A sensor holder has to hang 46 mm lower under a robot's shaft, and this spacer makes up the distance. Above it is a 62 mm disc with a 24 mm recess, 2.5 mm deep, and four 4.5 mm holes on a 50 mm circle. Below, 46 mm from the disc's face, is a 62 mm plate with a 23.96 mm pilot, 2 mm high, and four M3 threads on the same circle at the same angles. The holder blocks the lower plate from beneath, so its screws must go in from above. A crash throws about 400 N sideways, 50 mm below the lower face; normal work brings 100 N along the axis and 5.2 N m of twist. One per robot, 1,000 robots a year.

Two flanges on a neck are lighter than a solid drum and leave the lower screws reachable. The flanges are 62 mm across and 6 mm thick, like their neighbours; the 34 mm gap between them lets an M3 × 12 screw in from the side.

The upper flange has M4 threads exactly above the lower flange's 3.4 mm holes. The key for the M3 screws passes down through those threads, and the M4 screws close them afterwards. One hole circle thus serves both joints.

The neck is 32 mm thick with a 16 mm bore. At its top a crash bends it with 400 N × 90 mm = 36 N m, or 12 MPa on 3,016 mm³. A thicker neck would only crowd the screw heads.

A 2 mm pilot above and a 24 mm recess below centre the joints. Each flange also has four spare 5.5 mm holes. The spool is turned from 6061 bar and drilled in a jig.

The model, in CadQuery:

```python
"""Tool spool. Its lower face is z = 0; the disc above bears on it at z = 46."""

import cadquery as cq

FIT, LEAD_IN = 0.04, 0.5                     # a pilot's clearance; chamfer at bores and spigots
CLEAR = {3: 3.4, 4: 4.5, 5: 5.5, 6: 6.6}

SHAFT_D = 16
DISC_D = 62
DISC_T = 6
DISC_CIRCLE = 50
SPOOL_H, SPOOL_NECK, TOOL_PILOT_D, TOOL_PILOT = 46, 32, 24, 2
SPOOL_TAP_D = 4                              # threads stand at their major diameter
SPOOL_HOLE_D = CLEAR[3]                      # their key goes through the threads above
SPARE_HOLE_D = 5.5


r, neck, pilot, c = DISC_D / 2, SPOOL_NECK / 2, (TOOL_PILOT_D - FIT) / 2, LEAD_IN
seat, floor = TOOL_PILOT_D / 2, TOOL_PILOT + 0.5     # a bore with a lead-in at its mouth

spool = (
    cq.Workplane("XZ")
    .polyline([
        (SHAFT_D / 2, floor), (seat, floor), (seat, c), (seat + c, 0),
        (r, 0), (r, DISC_T), (neck, DISC_T),
        (neck, SPOOL_H - DISC_T), (r, SPOOL_H - DISC_T), (r, SPOOL_H),
        (pilot, SPOOL_H), (pilot, SPOOL_H + TOOL_PILOT - c),
        (pilot - c, SPOOL_H + TOOL_PILOT), (SHAFT_D / 2, SPOOL_H + TOOL_PILOT),
    ])
    .close()
    .revolve(360, (0, 0), (0, 1))
)

# Threads in the upper disc
spool = (
    spool.copyWorkplane(cq.Workplane("XY", origin=(0, 0, SPOOL_H)))
    .polarArray(DISC_CIRCLE / 2, 75, 360, 4)
    .circle(SPOOL_TAP_D / 2)
    .cutBlind(-DISC_T)
)

# Key holes in the lower disc
spool = (
    spool.copyWorkplane(cq.Workplane("XY"))
    .polarArray(DISC_CIRCLE / 2, 75, 360, 4)
    .circle(SPOOL_HOLE_D / 2)
    .cutBlind(DISC_T)
)

# Spare holes through both discs
spool = (
    spool.copyWorkplane(cq.Workplane("XY"))
    .polarArray(DISC_CIRCLE / 2, 30, 360, 4)
    .circle(SPARE_HOLE_D / 2)
    .cutBlind(SPOOL_H)
)

result = spool
```
